We need the fixed ring of a crossed-roller output bearing. Datum: its seat on the housing, plus toward the output.

The housing has a 68 mm bore, opened out for an O-ring over its first 2 mm. Eight M3 screws come from behind on a 77 mm circle, from 22.5°, and reach 5 mm past the seat. Thirty-six rollers, 5.5 x 5.3 mm, lean alternately at 45° on a 63.5 mm circle at +5.5, with 0.003 mm of preload. The one-piece rotor inside is 62.5 mm across up to +11.5 and 59 mm beyond, where a 59 x 69 x 3.5 lip seal runs.

The rollers go in last, from the side at 0°. A 7.99 mm plug closes that way, held by a 2.5 x 16 dowel parallel to the axis on the 77 mm circle, which stands 4 mm out of the seat. The load is 700 N downward at +19. All of it must pass an 85 mm bore. 2,000 a year.

Rollers run directly on this ring, so it is 100Cr6, turned from tube. Only the raceway is induction-hardened, to 60 HRC, and the threads beside it stay soft.

The outside is 84 mm, 1 mm under the bore that it must pass. A 67.99 mm spigot, 4.5 mm long, centres it in the housing. The inner land is 64.5 mm, 1 mm clear of the rotor all round. The 90° groove runs to a flat floor at 70.3 mm, which gives the grinding wheel relief. From there to the M3 threads 1.9 mm of steel remains, so the hardened layer is kept to 1.2 mm.

The seal sits in a 69 mm recess, 4 mm deep, at the front. The 8 mm loading hole lies at 0°, where the downward load does not press. Its plug is dowelled in before grinding, so the raceway crosses the joint without a step.

The part in CadQuery (millimetres):

```python
"""Outer race."""

import math
import cadquery as cq

LEAD_IN = 0.3
EDGE = 0.5
LOCATE = 0.01  # off the ground spigot that centres the ring in the housing
PITCH = {2: 0.4, 2.5: 0.45, 3: 0.5, 4: 0.7, 5: 0.8, 6: 1}
THREAD_MOUTH = 1.2  # countersink over thread
REAM_STOCK, REAM_ROOM = 0.2, 0.6  # on the diameter, and under the reamer
DRILL_POINT = 0.3  # height of a 118 degree point over its diameter
PILOT_L = 8
HOUSING_BORE = 68
RACE_CIRCLE = 77
RACE_SCREW = 3
RACE_THREAD_L = 6
RACE_SCREW_ANGLES = [22.5 + 45 * k for k in range(8)]
RACE_D, RACE_T = 84, 16
SEAL_D = 69
SEAL_SEAT = 4
ROLLER_CIRCLE = 63.5
ROLLER_Z = 13.5
ROLLER_D = 5.5
ROLLER_PRELOAD = 0.003  # the rollers are graded to the ground grooves
RACE_LAND = 64.5
GROOVE_FLAT = 1
RACE_SPIGOT_L = 4.5
LOADING_D, LOADING_ANGLE = 8, 0  # at the side, where neither weight nor overhang loads the rollers
LOADING_PIN = 2.5
LOADING_PIN_L = 16
LOADING_PIN_OUT = 4
GROOVE_DEPTH = (ROLLER_D - ROLLER_PRELOAD) / math.sqrt(2)  # from the pitch circle to the apex of a raceway


def raceway(land, z):
    """The 90 degree groove in a land of that diameter, as a turned contour."""
    side = math.copysign(1, land - ROLLER_CIRCLE)
    half = GROOVE_DEPTH - abs(land - ROLLER_CIRCLE) / 2
    floor = ROLLER_CIRCLE + side * (2 * GROOVE_DEPTH - GROOVE_FLAT)
    return [(land, z + half), (floor, z + GROOVE_FLAT / 2), (floor, z - GROOVE_FLAT / 2), (land, z - half)]


RACE_GROOVE = raceway(RACE_LAND, ROLLER_Z - PILOT_L)
RACE_OUT = [(RACE_D, RACE_T, EDGE), (RACE_D, 0, LEAD_IN), (HOUSING_BORE - LOCATE, 0), (HOUSING_BORE - LOCATE, -RACE_SPIGOT_L, EDGE)]
RACE_IN = [(SEAL_D, RACE_T, EDGE), (SEAL_D, RACE_T - SEAL_SEAT), (RACE_LAND, RACE_T - SEAL_SEAT, LEAD_IN), *RACE_GROOVE, (RACE_LAND, -RACE_SPIGOT_L, LEAD_IN)]


def polar(radius, angle, z=0):
    return (radius * math.cos(math.radians(angle)), radius * math.sin(math.radians(angle)), z)


def around(radius, angles, z=0):
    return [polar(radius, a, z) for a in angles]


def chamfered(outside, inside):
    """Both contours as one loop of (diameter, z), with their chamfers cut."""
    loop, corners = outside + inside[::-1], []
    for k, (d, z, *size) in enumerate(loop):
        if not size:
            corners.append((d, z))
            continue
        here = cq.Vector(d / 2, z, 0)
        for p in (loop[k - 1], loop[(k + 1) % len(loop)]):
            way = (cq.Vector(p[0] / 2, p[1], 0) - here).normalized()
            corners.append((d + 2 * way.x * size[0], z + way.y * size[0]))
    return corners


def revolved(outside, inside):
    """A turned piece, from its contours front to rear."""
    return (
        cq.Workplane("XZ")
        .polyline([(d / 2, z) for d, z in chamfered(outside, inside)])
        .close()
        .revolve(360, (0, 0, 0), (0, 1, 0))
    )


def tap_drill(d):
    return round(d - PITCH[d], 2)


def pilot_drill(d):
    return round(d - REAM_STOCK, 1)


def tapped(d, depth):
    """A blind tapped hole down from z = 0, drilled three pitches deeper than its thread."""
    core, deep = tap_drill(d), depth + 3 * PITCH[d]
    return revolved([(THREAD_MOUTH * d, 0), (d, (d - THREAD_MOUTH * d) / 2), (d, -depth), (core, -depth), (core, -deep), (0, -deep - DRILL_POINT * core)], [(0, 0)])


def bored(d, depth):
    """A blind reamed hole down from z = 0 with a chamfer at its mouth; it ends in its pilot drill."""
    pilot, deep = pilot_drill(d), depth + REAM_ROOM
    end = [(d, -depth), (pilot, -depth), (pilot, -deep), (0, -deep - DRILL_POINT * pilot)]
    return revolved([(d + 2 * LEAD_IN, 0), (d, -LEAD_IN), *end], [(0, 0)])


def from_behind(z):
    """Holes placed on this plane run from the rear toward the output."""
    return cq.Plane(origin=(0, 0, z), xDir=(1, 0, 0), normal=(0, 0, -1))


screw_hole = tapped(RACE_SCREW, RACE_THREAD_L).val()
screw_holes = (
    cq.Workplane(from_behind(0))
    .pushPoints(around(RACE_CIRCLE / 2, RACE_SCREW_ANGLES))
    .eachpoint(lambda loc: screw_hole.moved(loc), useLocalCoordinates=True)
)

pin_hole = bored(LOADING_PIN, LOADING_PIN_L - LOADING_PIN_OUT + EDGE).val()
pin_holes = (
    cq.Workplane(from_behind(0))
    .pushPoints([polar(RACE_CIRCLE / 2, -LOADING_ANGLE)])
    .eachpoint(lambda loc: pin_hole.moved(loc), useLocalCoordinates=True)
)

loading_hole = (
    cq.Workplane(cq.Plane(origin=(0, 0, ROLLER_Z - PILOT_L), xDir=(0, 0, 1), normal=polar(1, LOADING_ANGLE)))
    .circle(LOADING_D / 2)
    .extrude(RACE_D)
)

race = revolved(RACE_OUT, RACE_IN).cut(screw_holes).cut(pin_holes).cut(loading_hole)

result = race
```
